Along the back of a toy tank, this visible cover closes the tilt drive and forms the upper half of the camera head's hinge. The datum is the hinge's axis on the middle plane: x left, y rearward, z up. The head has 9 mm journals out to x = ±11.4, each with a stop lug of 12 mm radius, and a 17.6 mm wide knuckle of up to 14.2 mm radius, which swings 45 degrees. A 2.2 mm lead comes out of the left journal and runs rearward at x = 13.5. The lower half of the hinge meets this part at z = 0, with screws from below at x = ±23. The two halves hold a 13.5 mm ring in each end of the hinge, by a 15.4 mm flange from x = ±31 to ±32. The shell's trough lies at z = -18 to -13, then drops at the tail, near y = 108, to the bumper's top at z = -43. It has 2.9 mm holes at y = 64 and 84, in the floors of 5.7 mm sockets at z = -16. A gearmotor, with its top at z = -7.6 from y = 11.5 to 35.5, must be held down. Two limit switches, 3 mm thick and centred on z = 0, have 1.2 mm holes at x = 3.5 and 8.1, y = 18.5, and at x = -3.5 and -8.1, y = 17.5. Hands lift with 10 N; 30,000 yearly.

Splitting the hinge at its axis lets the head be laid in from above, and it gives this part half-round bearings that draw straight out of the mould. Black ABS suits a surface that is seen all round, but not from a polished cavity: the screw bosses under the crown have 2 mm walls at their roots, where about 1.1 is usual on a 1.8 mm skin, and gloss would show the sinks. The cavity needs a fine spark finish, near 1 µm Ra, which makes them hard to see.

The wall is 1.8 mm. The crown narrows from 33.6 mm at the hinge to 23 at the tail, and its sides flare by 26 degrees, which is ample draft along the top. Down the tail the sides stand nearly upright, and keep about 1 degree at the foot, which is still enough. Their lower edges follow the shell with a small gap. In front, half a barrel, 19 mm across and 67 long, covers the journals, with a slot for the knuckle and room for its stops.

Two 5.4 mm bosses take the shell's 2.6 mm screws, and two of 4.4 mm in the barrel take the lower half's. A 1 mm rib reaches down to the gearmotor and holds it in its bed. The switches hang on four 1.1 mm pegs, staked to 1.9 mm heads, since there is little space for screws.

The model, in CadQuery:

```python
"""Spine. As moulded, its pegs are straight; they are staked under the limit switches.

The origin is on the floor, midway between the tank's wheels: the hinge's axis lies at y = -36, z = 93.
"""

import math
import cadquery as cq

RIB_DRAFT, PIN_DRAFT = 0.7, 0.55
GAP = 0.2  # between mouldings
LEAD_IN = 0.3
PILOT = {1.7: 1.35, 2: 1.6, 2.6: 2.05}  # thread-forming screw: its pilot hole
BOSS = {1.7: 4.0, 2: 4.4, 2.6: 5.4}
SEAM = 43
TROUGH_RAIL = ((-38, 75), (40, 80), 72)
FULLNESS = 0.6  # of the rails' round ends
END_LEAN = 3
BUMPER_X, BUMPER_Y, BUMPER_Z = 80, 95, 50
SPINE_SCREWS, SPINE_SCREW_Z = (28, 48), 77
MODULE = 0.5
HINGE_Y, HINGE_Z, TILT_RANGE = -36, 93, 45
BARREL_R, BARREL_X, KNUCKLE_X = 9.5, 33.5, 9
RING_D = 13.5
RING_DEPTH = 2.3
RING_FLANGE, RING_X = (15.4, 1), BARREL_X - RING_DEPTH - 0.2
BARREL_SCREW_X = 23
SPINE_ROWS = [(-36, 99.5, 16.8), (-15, 99.4, 16.3), (6, 98.8, 15.6), (27, 97.5, 14.6), (47, 94.3, 13.4), (63.5, 88, 12.4), (75, 76.5, 11.8), (80.5, 62, 11.6),
              (82, 46, 11.6)]
SPINE_FLARE, SPINE_CROWN, SPINE_DEPTH, SPINE_WALL, SPINE_SECTIONS = 26, 1.2, 26, 1.8, 22
JOURNAL_D = 9
JOURNAL_X = 11.4
CHEEK_X = KNUCKLE_X + 0.4
KNUCKLE_R = 13.2
CAM_R = KNUCKLE_R - 1
LUG_R, LUG_HALF, OVERRUN = 12, 15, 2.5  # a lug on each journal stops the head this far past the up limit; going down, its chin meets the shell
WORM_D = 7
WORM_LENGTH = 10
WORM_HUB = 5.5
WORM_TEETH = 36
WORM_Z = HINGE_Z - (WORM_D + MODULE * WORM_TEETH) / 2 - 0.05
TILT_MOTOR_Y = HINGE_Y + WORM_LENGTH / 2 + WORM_HUB + 1
N20 = (12, 10, 24)
LIMIT_X, LIMIT_BODY, LIMIT_PEGS, PLUNGER = 7.5, (8.6, 4.8, 3), (-4, 0.6), (1.6, 1.8)
LIMIT_YS = [HINGE_Y + r + 0.1 + PLUNGER[1] for r in (KNUCKLE_R, CAM_R)]  # down and up; the top of each cam presses its switch 0.9 in
LIMIT_PEG = 1.1
LIMIT_PEG_HEAD = (1.9, 0.5)


def tan(degrees):
    return math.tan(math.radians(degrees))


def polar(radius, degrees):
    return radius * math.cos(math.radians(degrees)), radius * math.sin(math.radians(degrees))


def turned(*profile, at=(0, 0)):
    """A body of revolution about Z through the points (r, z)."""
    return cq.Workplane("XZ", origin=(*at, 0)).polyline(profile).close().revolve(360, (0, 0, 0), (0, 1, 0))


def rod_x(x0, x1, y, z, d):
    return cq.Workplane("YZ", origin=(x0, y, z)).circle(d / 2).extrude(x1 - x0)


def post(x, y, root, tip, d):
    """A boss, or the steel that makes a well: d across at its tip and wider at its root."""
    return turned((0, root), (d / 2 + abs(tip - root) * tan(RIB_DRAFT), root), (d / 2, tip), (0, tip), at=(x, y))


def screw_pilot(x, y, mouth, floor, d):
    """The drafted hole for a thread-forming screw of size d; it has its nominal size one d down."""
    inward = math.copysign(1, floor - mouth)
    radius = lambda depth: PILOT[d] / 2 - (depth - d) * tan(PIN_DRAFT)
    return turned((0, mouth), (radius(0) + LEAD_IN, mouth), (radius(LEAD_IN), mouth + inward * LEAD_IN), (radius(abs(floor - mouth)), floor), (0, floor),
                  at=(x, y))


def pad(x0, x1, y0, y1, root, tip):
    """A rib, or the steel that makes a pocket: these sizes at its tip, and wider at its root."""
    g = abs(tip - root) * tan(RIB_DRAFT)
    return (
        cq.Workplane("XY", origin=((x0 + x1) / 2, (y0 + y1) / 2, root))
        .rect(x1 - x0 + 2 * g, y1 - y0 + 2 * g)
        .workplane(offset=tip - root)
        .rect(x1 - x0, y1 - y0)
        .loft(ruled=True)
    )


def prism_x(points, x0, x1):
    """An outline (y, z), drawn along X."""
    return cq.Workplane("YZ", origin=(x0, 0, 0)).polyline(points).close().extrude(x1 - x0)


def both_sides(shape):
    return shape.mirror("YZ", union=True)


def shell_body():
    """The shell's trough, which the spine stands in, and the rear bumper."""
    brow, rump, tail = TROUGH_RAIL
    slope = (rump[1] - brow[1]) / (rump[0] - brow[0])
    run, rise = (tail - rump[0]) * FULLNESS, (rump[1] - SEAM) * FULLNESS
    trough = (
        cq.Workplane("YZ")
        .moveTo(brow[0], SEAM)
        .lineTo(*brow)
        .lineTo(*rump)
        .bezier([(rump[0] + run, rump[1] + slope * run), (tail - rise * tan(END_LEAN), SEAM + rise), (tail, SEAM)], includeCurrent=True)
        .close()
        .extrude(40, both=True)
    )
    bumper = cq.Workplane("XY", origin=(0, 55, SEAM)).box(2 * BUMPER_X, BUMPER_Y - 55, BUMPER_Z - SEAM, centered=(True, False, False))
    return trough.union(bumper)


def spine_body(inset=0.0):
    crown, rims = cq.Edge.makeSpline([cq.Vector(half, y, z) for y, z, half in SPINE_ROWS]), []
    for share in (k / SPINE_SECTIONS for k in range(SPINE_SECTIONS + 1)):
        (half, y, z), along = crown.positionAt(share).toTuple(), crown.tangentAt(share)
        lean = math.degrees(math.atan2(-along.z, along.y)) if share else 0
        x, depth = half - inset * 0.65, SPINE_DEPTH + inset
        foot = x + (depth - SPINE_CROWN - inset) * tan(SPINE_FLARE)
        section = (
            cq.Workplane("XY")
            .moveTo(-x, -SPINE_CROWN - inset)
            .lineTo(-foot, -depth)
            .lineTo(foot, -depth)
            .lineTo(x, -SPINE_CROWN - inset)
            .threePointArc((0, -inset), (-x, -SPINE_CROWN - inset))
            .close()
        )
        face = cq.Face.makeFromWires(section.val())
        face = face.fillet2D(max(2 - inset, 0.6), [v for v in face.Vertices() if v.Y > -depth / 2])
        rims.append(face.outerWire().moved(cq.Location((0, y, z), (1, 0, 0), 90 - lean)))
    return cq.Workplane(obj=cq.Solid.makeLoft(rims))


def screw_boss(x, y, root, tip, d):
    """A boss that is cored for a thread-forming screw all the way to its root."""
    return post(x, y, root, tip, BOSS[d]).cut(screw_pilot(x, y, tip, root, d))


def about_hinge(radius, degrees):
    """The (y, z) at this radius from the hinge; 0 degrees is rearward and 90 up."""
    y, z = polar(radius, degrees)
    return HINGE_Y + y, HINGE_Z + z


def hinge_disc(x0, x1, d):
    """A round room on the hinge's axis, its ends drafted up and down from the parting there."""
    lean = d * tan(RIB_DRAFT)
    wedge = [(x0, HINGE_Z), (x0 + lean, HINGE_Z - d), (x1 - lean, HINGE_Z - d), (x1, HINGE_Z), (x1 - lean, HINGE_Z + d), (x0 + lean, HINGE_Z + d)]
    prism = cq.Workplane("XZ", origin=(0, HINGE_Y, 0)).polyline(wedge).close().extrude(d, both=True)
    return rod_x(x0 - 1, x1 + 1, HINGE_Y, HINGE_Z, d).intersect(prism)


def barrel():
    rim = BARREL_X - 0.3
    return (
        cq.Workplane("XZ", origin=(0, HINGE_Y, HINGE_Z))
        .polyline([(-BARREL_X, 0), (-rim, -BARREL_R), (rim, -BARREL_R), (BARREL_X, 0)])
        .close()
        .revolve(360, (0, 0, 0), (1, 0, 0))
        .edges("%CIRCLE")
        .fillet(1.5)
    )


def barrel_room():
    x = RING_X - 1.6
    return hinge_disc(-x, x, 2 * (BARREL_R - SPINE_WALL))


def lug_swings():
    """The room that each stop lug swings in; its lower face, in the hinge's lower half, is the stop."""
    low, high = about_hinge(LUG_R + 0.4, -TILT_RANGE - OVERRUN - LUG_HALF), about_hinge(LUG_R + 0.4, LUG_HALF + OVERRUN + 1)
    back = HINGE_Y + KNUCKLE_R
    return both_sides(prism_x([(HINGE_Y, HINGE_Z), low, (back, low[1]), (back, HINGE_Z), (back - 0.2, high[1]), high], KNUCKLE_X - 1, JOURNAL_X + 0.5))


def hinge_seats():
    """Bearings for the head's journals, room for its stop lugs, and the seats of the rings."""
    return [rod_x(-JOURNAL_X - 0.5, JOURNAL_X + 0.5, HINGE_Y, HINGE_Z, JOURNAL_D + GAP), lug_swings(),
            both_sides(rod_x(RING_X + 0.5, BARREL_X + 1, HINGE_Y, HINGE_Z, RING_D + GAP)),
            both_sides(hinge_disc(RING_X - GAP, RING_X + RING_FLANGE[1] + GAP, RING_FLANGE[0] + GAP))]


def limit_pegs():
    return [(s * (LIMIT_X + x), y + 3.4) for s, y in zip((1, -1), LIMIT_YS) for x in LIMIT_PEGS]


def peg_rods(z0, z1, d):
    return cq.Workplane("XY", origin=(0, 0, z0)).pushPoints(limit_pegs()).circle(d / 2).extrude(z1 - z0)


SPINE_FRONT = HINGE_Y + BARREL_R + GAP
CABLE_WAY = 15.2  # the head lead passes inside this x


def spine_front(half=40):
    """Under the hinge's axis, the barrel belongs to the hinge's lower half."""
    return prism_x([(-70, HINGE_Z), (SPINE_FRONT, HINGE_Z), (SPINE_FRONT + 0.5, 40), (-70, 40)], -half, half)


def knuckle_slot():
    return pad(-CHEEK_X, CHEEK_X, -50, HINGE_Y + KNUCKLE_R - 0.5, 105, HINGE_Z - 1)


staked = True

switch_top, switch_foot, motor_top = HINGE_Z + LIMIT_BODY[2] / 2, HINGE_Z - LIMIT_BODY[2] / 2, WORM_Z + N20[1] / 2
head_d, head_high = LIMIT_PEG_HEAD

room = (
    spine_body(SPINE_WALL)
    .union(barrel_room())
    .cut(both_sides(pad(CABLE_WAY, 40, HINGE_Y - 1, SPINE_FRONT + SPINE_WALL + 0.4, 105, 60).cut(barrel_room())))
    .cut(pad(-JOURNAL_X + 0.1, JOURNAL_X - 0.1, -50, HINGE_Y + KNUCKLE_R - 0.6, 105, HINGE_Z))
)
spine = (
    spine_body()
    .union(barrel())
    .cut(room)
    .cut(spine_front())
    .cut(shell_body().translate((0, GAP, GAP)))
)

# Bosses, a rib that holds the tilt motor down, and pegs for the limit switches
lining = spine_body(SPINE_WALL / 2)
for feature in [*(screw_boss(0, y, 100, SPINE_SCREW_Z, 2.6) for y in SPINE_SCREWS),
                pad(-1.5, -0.5, TILT_MOTOR_Y + 9, TILT_MOTOR_Y + 21, 100, motor_top),
                *(post(x, y, 100, switch_top, 2.6) for x, y in limit_pegs())]:
    spine = spine.union(feature.intersect(lining))
spine = spine.union(peg_rods(switch_foot - (0 if staked else head_high * (head_d / LIMIT_PEG) ** 2), switch_top + 0.5, LIMIT_PEG))
if staked:
    spine = spine.union(peg_rods(switch_foot - head_high, switch_foot, head_d))
spine = spine.union(both_sides(screw_boss(BARREL_SCREW_X, HINGE_Y, HINGE_Z + BARREL_R - 1.2, HINGE_Z, 2)))

for seat in [knuckle_slot(), *hinge_seats()]:
    spine = spine.cut(seat)

result = spine
```
